- Job: joins a reducer and a bearing flange into one drive unit, which slides on a carriage to set a pinion's mesh with its rack. 120 a year.
- Datum: the shaft's axis at the carriage's face; y points to the rack.
- Carriage: opening 98 mm, M10 threads at (±50, ±60). The unit must shift 5 mm each way along y and then be clamped.
- A push screw, 8 mm above the face, bears on the plate's edge away from the rack. Its block starts at y = -85.5.
- Reducer, on the outside: 90 mm square, pilot 80 mm and 5 long, four M6 on a 100 mm circle at 45°.
- Bearing flange, through the opening: 86 mm across, spigot 54 mm and 4 long, four M6 on a 70 mm circle at 0°.
- Tooth load: 5.7 kN along the rack, 2.2 away from it, 2.0 along the shaft.

Pilot and spigot must share one axis, or the shaft fights its bearings. So I mill the plate from 6061-T6 and bore both seats in one set-up: 54 mm through, and 80 mm from the outside, 5.5 deep.

It measures 124 × 150 × 16 mm. Its edge at y = -75 stays clear of the push block even when the plate is 5 mm back. The push screw meets that edge at half its thickness, so it doesn't tip the plate.

Four slots, 11 mm wide and 10 between end centres, give the shift. Clamped, four M10 at about 26 kN and a friction of 0.15 hold some 15 kN, shaft load included, against 6.1 across it.

The reducer's screws come from the carriage side and partly lie outside its 98 mm opening, so their heads are sunk 6.5 mm. That leaves 9.5 mm under each head. The flange's M6 threads have 10.5 mm below the pilot's recess.

The model, in CadQuery:

```python
"""Drive plate."""

import math
import cadquery as cq


def grid(xs, ys):
    return [(x, y) for x in xs for y in ys]


def both(size):
    return (-size, size)


def ring(count, circle, start=0):
    return [(circle / 2 * math.cos(a), circle / 2 * math.sin(a)) for a in (math.radians(start + 360 * k / count) for k in range(count))]


CLEAR = {4: 4.5, 5: 5.5, 6: 6.6, 8: 9, 10: 11, 12: 12.5, 16: 17.5}
SINK = {6: (11, 6.5), 8: (14, 8.5)}  # counterbores: diameter, depth
LEAD_IN = 0.5
MESH_WAY = 5
DRIVE_W, DRIVE_L, DRIVE_T, DRIVE_CORNER = 124, 150, 16, 8
DRIVE_SCREWS = grid(both(50), both(60))
REDUCER_PILOT = 80
PILOT_DEEP = 5
REDUCER_SCREWS = ring(4, 100, 45)
SPIGOT_D = 54
FLANGE_SCREWS = ring(4, 70)

plate = (
    cq.Workplane("XY")
    .box(DRIVE_W, DRIVE_L, DRIVE_T, centered=(True, True, False))
    .edges("|Z")
    .fillet(DRIVE_CORNER)
    .faces(">Z")
    .workplane(origin=(0, 0, DRIVE_T))
    .cboreHole(SPIGOT_D, REDUCER_PILOT, PILOT_DEEP + LEAD_IN)
    .faces(">Z")
    .workplane(origin=(0, 0, DRIVE_T))
    .pushPoints(DRIVE_SCREWS)
    .slot2D(2 * MESH_WAY + CLEAR[10], CLEAR[10], 90)
    .cutThruAll()
    .faces("<Z")
    .workplane(origin=(0, 0, 0))
    .pushPoints(REDUCER_SCREWS)
    .cboreHole(CLEAR[6], *SINK[6])
    .faces("<Z")
    .workplane(origin=(0, 0, 0))
    .pushPoints(FLANGE_SCREWS)
    .hole(6)
)

# the spigot's mouth below and the pilot's above are the largest circles of their faces
for side in ("<Z", ">Z"):
    plate = plate.faces(side).edges(cq.selectors.RadiusNthSelector(-1)).chamfer(LEAD_IN)

result = plate
```
